At the bottom of a dresser's back, a cross rail joins the two rear posts, which are 776 mm apart, and carries the steel bar that keeps the chest from tipping. Take the middle of the rail's inner face as datum. The bar lies against that face: 700 x 80 x 18 mm, 7.9 kg, centred, with 5 mm holes on its centre line 90 and 270 mm to each side. A 6 mm back panel covers the posts' rear faces, 18 mm behind the datum; it ends 40 mm below it and has 4.5 mm holes at the middle and 340 mm to each side, 15 mm above and below centre. Each post holds a 24 mm bolt for a 15 mm cam, 8 mm below the datum, and an 8 mm dowel that stands out 18 mm, 11 mm above it; both lie 8 mm behind the datum. The factory fits the bar and the buyer fits the rail, with a screwdriver. Yearly need: 20,000.

The rail has to back an 80 mm bar and stay flush with the posts, so I make it 776 x 18 x 80 mm in pine strip. Strength is no issue: 78 N spread along it gives 7,600 N mm, or 0.4 MPa.

The screws need more thought, as they come from both sides of an 18 mm board. Four 4.2 x 32 mm screws pass the bar and go 14 mm into the inner face; six 3.5 x 19 mm screws pass the back panel and go 13 mm into the outer one. All pilots are 15.5 mm deep, and no two lie opposite each other.

Each end has a cam fitting and a dowel for home assembly. The cam bores open on the inner face and begin 356.5 mm from the middle, 6.5 mm beyond the bar's end, so a screwdriver still reaches them. Nobody sees the rail, and it stays unpainted.

The model, in CadQuery:

```python
"""Lower rear rail, which carries the steel bar."""

import cadquery as cq

SIDES = (-1, 1)  # left and right
BOARD = 18
HALF = 388
REAR_RAIL_H = 80
RAIL_CAM_Z, RAIL_DOWEL_Z = -8, 11  # from a rail's middle
PLATE_X, REAR_ROWS, REAR_PILOT_DEEP = (-340, 340), (-15, 15), 15.5
REAR_HOLES = [(x, z) for x in (0, *PLATE_X) for z in REAR_ROWS]
WEIGHT_SCREW_X = (-270, -90, 90, 270)
CAM_D = 15
CAM_H = 12
CAM_AXIS = 8
CAM_REACH = 24
DOWEL_D = 8
DOWEL_L = 30
DOWEL_IN = 12
PILOT = 2.5


def rail_ends(rail):
    for s in SIDES:
        end = cq.Workplane("YZ", origin=(s * HALF, -CAM_AXIS, 0))
        rail = (
            rail.copyWorkplane(end)
            .moveTo(0, RAIL_CAM_Z)
            .circle(DOWEL_D / 2)
            .cutBlind(-s * CAM_REACH)
            .copyWorkplane(end)
            .moveTo(0, RAIL_DOWEL_Z)
            .circle(DOWEL_D / 2)
            .cutBlind(-s * (DOWEL_L - DOWEL_IN + 1))
        )
    return (
        rail.copyWorkplane(cq.Workplane("XZ"))
        .pushPoints([(s * (HALF - CAM_REACH), RAIL_CAM_Z) for s in SIDES])
        .circle(CAM_D / 2)
        .cutBlind(CAM_H + 0.5)
    )


def make_cross_rail(height):
    """The origin is the middle of the inner face."""
    rail = cq.Workplane("XY").box(2 * HALF, BOARD, height).translate((0, -BOARD / 2, 0))
    return rail_ends(rail)


result = (
    make_cross_rail(REAR_RAIL_H)
    .copyWorkplane(cq.Workplane("XZ", origin=(0, -BOARD, 0)))
    .pushPoints(REAR_HOLES)
    .circle(PILOT / 2)
    .cutBlind(-REAR_PILOT_DEEP)
    .copyWorkplane(cq.Workplane("XZ"))
    .pushPoints([(x, 0) for x in WEIGHT_SCREW_X])
    .circle(PILOT / 2)
    .cutBlind(REAR_PILOT_DEEP)
)
```
